Two of these press each pair of switch blades onto a fixed contact. They ride with the blades as the switch opens and closes.

1. Force: about 80 N each, with the blades closed.
2. The blades' outer faces are 10 mm apart. Each has a conical dimple, 4.4 mm wide at 90 degrees, for the spring to press in.
3. The dimples lie 19 mm behind the blades' front edge. The spring has to pass round that edge without touching it.
4. A flat plate in the middle plane between the blades will be pierced to steady the spring wherever it crosses.
5. Earthed metal starts 38 mm to each side of the middle plane, and 8 mm of air must remain.
6. It lives indoors near warm copper. 60,000 a year.

One piece of wire can reach round both blades and press with its own ends, so the spring is a C bent from 3 mm spring wire. The flat wire ends seat in the dimples.

Each side is a half circle of 14 mm radius, joined by a straight back. The back runs 28 mm in front of the dimples, which leaves 7.5 mm to the blades' edge. The straight part also passes cleanly through a small hole in the middle plate. The bows reach 19.8 mm to each side, well inside the 30 mm allowed.

The force comes from bending each bow 6.5 degrees further shut than it sits. The tips must then be spread by about 3.2 mm, which takes 80 N.

Stress is highest along the back: 80 x 28 = 2,240 N mm, over 2.65 mm³, gives 845 MPa. Spring wire of this size carries that for good, where mild steel wire would take a set.

The model, in build123d:

```python
"""Contact spring."""

from build123d import *

TONGUE_T = 4
BLADE_T = 3
BLADE_IN = TONGUE_T / 2
BLADE_OUT = BLADE_IN + BLADE_T
WIRE_D = 3
SPRING_R = 14
DIMPLE_D = 4.4
SPRING_TIP = BLADE_OUT - (DIMPLE_D - WIRE_D) / 2

x, y = SPRING_TIP, -2 * SPRING_R
with BuildPart() as spring:
    with BuildLine():
        JernArc((-x, 0), (-1, 0), SPRING_R, 180)
        Line((-x, y), (x, y))
        JernArc((x, y), (1, 0), SPRING_R, 180)
    with BuildSketch(Plane.YZ.offset(-x)):
        Circle(WIRE_D / 2)
    sweep()

result = spring.part
```
